A pool cleaner's plastic head hardly sinks, so each side needs about 0.2 kg of ballast low in its cover; this is the right-hand one, 50,000 a year. Measure from the axis of the body tube: x to the right, y down and s along it. The tube's radius is 32 + 0.02 s mm. The cover's flank lies at x = 32.4 + 0.184 (s − y), with an inward dent of 62.5 mm radius centred at x 76, y 79, s 78. A socket fills the room below s 57, the underside is at y 36, and the crown runs from s 113 at y −20 to s 143 at y 23. A watertight soft skin of 1.6 mm will be moulded all over the weight, with 0.5 mm left to the tube. The head lies in chlorinated water and is knocked about, and bathers mustn't meet a toxic metal.

Lead is ruled out by the bathers, and 0.2 kg must fit in a narrow wedge, so I choose cast iron. At 7.2 g/cm³ it needs about 28 cm³.

Sand casting gives the curved and sloping faces directly. The side facing the tube is hollowed to follow it at 2.1 mm, which is the skin plus its clearance. The outer face follows the sloping flank one skin's thickness inside it, and a shallow hollow clears the dent.

In side view it is a five-sided block, 41 × 68 mm, with its upper far corner cut off under the crown. Corners of 4 mm radius let the skin flow round without thinning. The sides have 1.5° of draft both ways from a parting at x = 36.8 mm, so the pattern leaves the sand cleanly. The casting is galvanised, as a second guard should the skin be cut.

The model, in CadQuery:

```python
"""Right weight. Iron ballast, galvanised and then sealed in its jacket."""

import cadquery as cq

LEAN = 45
AXIS_Y = -10
FLANGE_Z = 28
WALL = 2.5
BODY_D, BODY_TAPER = 64, 0.04
CHEEK_X, CHEEK_FLARE = 35, 0.26
CHEEK_BEVEL_X = (46, 59)
CHEEK_SCOOP, CHEEK_SCOOP_R = (76, 101, 27), 60  # the ball that hollows the rear edge of the flank
WEIGHT = [(-8, 59), (26, 59), (33, 127), (16, 127), (-8, 102)]
WEIGHT_X, WEIGHT_PARTING_X, WEIGHT_CORNER_R = 28, 36.8, 4
JACKET = 1.6
JACKET_PLAY = 0.5
NUT_S = (152, 218)
AXIS = cq.Location((0, AXIS_Y, FLANGE_Z), (LEAN - 90, 0, 0))


def body_r(s):
    """Outer radius of the body tube."""
    return (BODY_D + BODY_TAPER * s) / 2


def cheek_flank(wall):
    """Everything outside the flaring side of the right cheek, moved in by a wall."""
    plane = cq.Plane((CHEEK_X, 0, FLANGE_Z), xDir=(0, 1, 0), normal=(1, 0, -CHEEK_FLARE))
    return cq.Workplane(plane).workplane(offset=-wall).rect(400, 400).extrude(100)


def cheek_scoop(wall):
    """The ball that hollows the rear edge of the right cheek, grown by a wall."""
    return cq.Workplane("XY").sphere(CHEEK_SCOOP_R + wall).translate(CHEEK_SCOOP)


def tube_room(gap):
    """The body tube, along its own axis, with a gap round it."""
    s0, s1 = -BODY_D, NUT_S[0]
    return (
        cq.Workplane("XZ")
        .polyline([(0, s0), (-body_r(s0) - gap, s0), (-body_r(s1) - gap, s1), (0, s1)])
        .close()
        .revolve(360, (0, 0, 0), (0, 1, 0))
    )


def weight_blank():
    """The outline of the right weight, drafted both ways from its parting."""
    plan = cq.Sketch().polygon(WEIGHT + WEIGHT[:1]).vertices().fillet(WEIGHT_CORNER_R)
    parting = cq.Workplane("YZ", origin=(WEIGHT_PARTING_X, 0, 0))
    outer = parting.placeSketch(plan).extrude(CHEEK_BEVEL_X[1] - WEIGHT_PARTING_X + 1, taper=1.5)
    inner = parting.placeSketch(plan).extrude(WEIGHT_X - WEIGHT_PARTING_X, taper=1.5)
    return outer.union(inner)


gap = JACKET_PLAY + JACKET
back = WALL + JACKET

result = (
    weight_blank()
    .cut(cq.Workplane(obj=cheek_flank(back).val().moved(AXIS.inverse)))
    .cut(cq.Workplane(obj=cheek_scoop(back + 0.3).val().moved(AXIS.inverse)))
    .cut(tube_room(gap))
)
```
